- Job: stop a bonded arm tube from turning in its seat or pulling out, should the bond fail.
- Datum: the tube's axis, which the pin crosses squarely.
- Seat and tube have a common hole, reamed to 6 mm. The tube is 25 mm outside with a 0.7 mm wall.
- On each side the hole opens into an 8.2 mm recess, whose floor lies 16 mm from the axis and whose mouth lies at 24.5 mm. Nothing may stand out of it.
- Motor leads, a bundle of 7.5 mm, pass the pin inside the tube.
- Load: 2 N m of twist about the tube, or 100 N along it.
- It must come out again for repairs, and mustn't work loose under rotor vibration.
- Quantity: 300 a year.

A twist of 2 N m puts 2,000 / 25 = 80 N on the pin at each tube wall, so strength is easy and fit matters more. I turn it to 5.95 mm for the 6 mm reamed holes, which lets it slide in with little play.

It is 32 mm long, exactly from recess floor to recess floor. Each end is tapped M4, 8 mm deep, for a screw whose head is wider than the hole. The two heads trap the pin and stay inside the recesses, and taking one out frees it. Both screws are set with medium threadlocker, so that vibration doesn't loosen them and a hex key still does.

The thread leaves a ring of about 15 mm² where the tube's wall bears, so the shear is only some 5 MPa. That ring is barely 1 mm thick around a tightened screw, so I use 7075-T6. Inside the tube 8.8 mm stays free above and below the pin, enough for the leads. Both ends have a 0.3 mm chamfer to find the holes.

The part in CadQuery (millimetres):

```python
"""Root pin. Keeps the arm from twisting or pulling out. Along Z, origin in its middle."""

import cadquery as cq

edge_break = 0.3
pin_play = 0.05  # in the reamed holes of seat and tube, on the diameter
pin_hole = 6  # reamed
pin_length = 32
pin_thread = 4
pin_thread_depth = 8
pin_drill = (3.3, 11)  # diameter and depth
pin_d = pin_hole - pin_play

pin = cq.Workplane("XY").cylinder(pin_length, pin_d / 2).edges("%CIRCLE").chamfer(edge_break)
for end in (">Z", "<Z"):
    pin = (
        pin.faces(end)
        .workplane()
        .cboreHole(pin_drill[0], pin_thread, pin_thread_depth, depth=pin_drill[1])
    )

result = pin
```
